- Left half of a machine's deck; carries a linear table module.
- Datum: machine's middle line x = 0, deck face z = 0; y = 0 is 305 behind the base's front, which is 606 deep.
- The right half starts at x = 0.25; the side rail's inner face is at x = -376, with a ledge 14 wide at z = -8.
- Cross bars under z = -8 at y = -230 and 100, with M5 threads at x = -153 and -195.
- Module: M4 screws at x = -230 and -118, y = -262, -97 and 208; 4 mm dowel at (-118, -242).
- Its 57 mm square motor hangs through at (-174, 263), shifts ±2 in y and comes out downward. Sensor lead at (-176, 203); M5 nut below at (-174, -277).
- M5 air fittings, above and below: (-26, 252), (-26, 272). Chain bracket, M3: (-58, 221), (-58, 231). Earth, M4 below: (-174, 150).
- Load: table and part, 134 N, as far back as y = 203. 300 a year.

- **Plate:** the ledge and bars fix 8 mm of depth. I fill it with 6061-T6 plate, which takes every thread directly, including pairs of air fittings that share an M5 hole from both faces.
- **Stiffness:** the load can stand 103 mm behind the rear bar. Taken as a plain strip, the plate alone sinks about 0.2 mm there; the module's body, screwed on, stiffens it.
- **Motor opening:** 64 mm wide and open at the rear edge. It leaves 3.5 mm at each side of the motor and 5.5 mm in front, more than its 2 mm shift.
- **Squaring:** a single reamed hole takes the dowel, so the module can turn about it before its six screws are tightened.
- **Fit:** the edges stop 0.3 mm short of the rail and 0.25 mm short of the middle line.
- **Making:** the outline and openings are laser-cut. Countersinks and threads follow in a jig, then it is anodised. Countersunk M5 heads stay below the module.

The model, in FreeCAD:

```python
"""Left deck."""

import math
import FreeCAD as App
import Part
from FreeCAD import Vector

LEFT = -1
BOTH = (-1, 1)
CLEARANCE = {3: 3.4, 4: 4.5, 5: 5.5, 6: 6.6, 8: 9.0}
COUNTERSINK = 2.24  # times the thread, ISO 10642
DRILL_POINT = 140
DOWEL_D = 4
DOWEL_L = 8
REAMED = 0.1
BASE_FRONT = -305
BASE_REAR = 301
DECK_T, DECK_X, DECK_SEAM = 8, 376, 0.5
UPPER_BARS = (-230, 100)
DECK_FITTINGS = [(26, 252), (26, 272)]
FLAG_Y = -2
Y_X = 174
Y_MID = 3
Y_POSE = 18
Y_PULLEY = 260
Y_IDLER = -280
Y_SENSOR = 60
Y_CHAIN = dict(lower=217)
Y_CHAIN_X = -116


def block(x0, x1, y0, y1, z0, z1):
    return Part.makeBox(abs(x1 - x0), abs(y1 - y0), abs(z1 - z0), Vector(min(x0, x1), min(y0, y1), min(z0, z1)))


def holes(d, points):
    """Holes through the deck."""
    return [Part.makeCylinder(d / 2, DECK_T, Vector(x, y, -DECK_T)) for x, y in points]


def window(width, height, radius, x, y):
    """A rectangle with round corners, through the deck."""
    box = block(x - width / 2, x + width / 2, y - height / 2, y + height / 2, -DECK_T, 0)
    upright = [e for e in box.Edges if abs(e.CenterOfMass.z + DECK_T / 2) < 0.01]
    return box.makeFillet(radius, upright)


def slot(width, height, x, y):
    """A slot along Y, through the deck."""
    r, h, z = width / 2, height / 2 - width / 2, -DECK_T
    a, b = Vector(x + r, y - h, z), Vector(x + r, y + h, z)
    c, d = Vector(x - r, y + h, z), Vector(x - r, y - h, z)
    wire = Part.Wire([
        Part.LineSegment(a, b).toShape(),
        Part.Arc(b, Vector(x, y + h + r, z), c).toShape(),
        Part.LineSegment(c, d).toShape(),
        Part.Arc(d, Vector(x, y - h - r, z), a).toShape(),
    ])
    return Part.Face(wire).extrude(Vector(0, 0, DECK_T))


def hole_form(*corners):
    """A body of revolution about Z, from (radius, z) corners."""
    points = [(0, corners[0][1]), *corners]
    if corners[-1][0]:
        points.append((0, corners[-1][1]))
    points.append(points[0])
    profile = Part.Face(Part.makePolygon([Vector(r, 0, z) for r, z in points]))
    return profile.revolve(Vector(0, 0, 0), Vector(0, 0, 1), 360)


def clearance(d, points):
    """Clearance holes, with their countersinks."""
    r, rim = CLEARANCE[d] / 2, COUNTERSINK * d / 2
    form = hole_form((rim, 0), (r, r - rim), (r, -DECK_T))
    return [form.translated(Vector(x, y, 0)) for x, y in points]


def reamed(points, d=DOWEL_D, engaged=DOWEL_L / 2):
    """Blind holes for the end of a dowel, with their mouths at the points."""
    r, depth = d / 2, engaged + 0.5
    core, drilled = r - REAMED / 2, depth + 0.6
    form = hole_form((r, 0), (r, -depth), (core, -depth), (core, -drilled),
        (0, -drilled - core / math.tan(math.radians(DRILL_POINT / 2))))
    return [form.translated(Vector(x, y, 0)) for x, y in points]


DECK_SCREW_X = 21  # under holes in the Y body
Y_BODY_SCREWS = [(k * 56, y) for k in BOTH for y in (-265, -100, 205)]
Y_PIVOT = (56, -245)


def make_deck(s):
    x0 = s * Y_X
    deck = block(s * DECK_SEAM / 2, s * (DECK_X - 0.3), BASE_FRONT + 0.3, BASE_REAR - 0.3, -DECK_T, 0)
    cuts = [
        window(64, 90, 5, x0, Y_MID + Y_PULLEY + 11),
        slot(8, 22, x0 + FLAG_Y, Y_MID + Y_PULLEY - Y_SENSOR),
    ]
    cuts += holes(14, [(x0, Y_MID + Y_IDLER)])
    cuts += reamed([(x0 + Y_PIVOT[0], Y_MID + Y_PIVOT[1])])
    cuts += holes(5, [(s * x, y) for x, y in DECK_FITTINGS])
    cuts += clearance(5, [(x0 + k * DECK_SCREW_X, y) for k in BOTH for y in UPPER_BARS])
    # Tapped holes: Y body, chain foot, earth
    cuts += holes(4, [(x0 + x, Y_MID + y) for x, y in Y_BODY_SCREWS])
    cuts += holes(3, [(s * (Y_X + Y_CHAIN_X), Y_MID + Y_POSE + Y_CHAIN["lower"] - 12 + k * 5) for k in BOTH])
    cuts += holes(4, [(x0, 150)])
    return deck.cut(cuts)


result = make_deck(LEFT)
Part.show(result)
```
